- Fixes a small gas sensor board to a flat nylon seat on a drone, so that a user can peel it off and fit another.
- Datum: centre of the board's back; y toward its wire edge. Sizes in mm.
- Board: 12.7 x 15.5, bare back, 0.7 g.
- Wire holes: 1.0 across, in a row at y 5.7. Cores 0.5 thick leave them on the back, and need room to bend between board and seat.
- Two pegs on the seat, 1.8 across and 2 high, at (±3.81, -5.3), must reach into the board.
- Motors shake the craft; jolts reach 10 g.
- 60 a year.

Peeling off and sticking on again points to double-sided adhesive foam, which also takes up the roughness of a nylon seat.

A thickness of 1 mm gives the 0.5 mm cores room to bend behind the board, and lets the 2 mm pegs reach 1 mm into it. The piece is 12.4 x 12.5 mm and set 2.2 mm away from the wire edge. It stops at y 4.05, over 1 mm short of the wire holes; its other end stands 0.7 mm out past the board. Two 2.0 mm holes fit round the pegs, so the pegs place the tape as well as the board.

About 137 mm² of adhesive touches the board and holds 0.7 g. At 10 g that is 0.07 N, or 0.0005 MPa. The outline is laser cut from sheet.

CAD program (FreeCAD, mm):

```python
"""Sensor tape. The origin is the middle of its face on the seat, with z toward the board; the centre of the board's back lies at (0, 2.2, 1)."""

import FreeCAD as App
import Part
from FreeCAD import Vector

PLAY = 0.2  # on the diameter, between a peg and its hole
PEG_D = 1.8
PITCH = 2.54
TAPE_T = 1
SENSOR_HOLE_X = 1.5 * PITCH
SENSOR_HOLE_Y = -5.3
SENSOR_TAPE, SENSOR_TAPE_Y = (12.4, 12.5), -2.2


def sensor_holes(shift=0):
    return [(x, SENSOR_HOLE_Y + shift) for x in (-SENSOR_HOLE_X, SENSOR_HOLE_X)]


def pad(width, length, thickness, holes=(), diameter=0):
    body = Part.makeBox(width, length, thickness, Vector(-width / 2, -length / 2, 0))
    corners = [e for e in body.Edges if e.BoundBox.ZLength > thickness / 2]
    body = body.makeFillet(0.6, corners)
    for x, y in holes:
        body = body.cut(Part.makeCylinder(diameter / 2, thickness + 2, Vector(x, y, -1)))
    return body


result = pad(*SENSOR_TAPE, TAPE_T, sensor_holes(-SENSOR_TAPE_Y), PEG_D + PLAY)
Part.show(result)
```
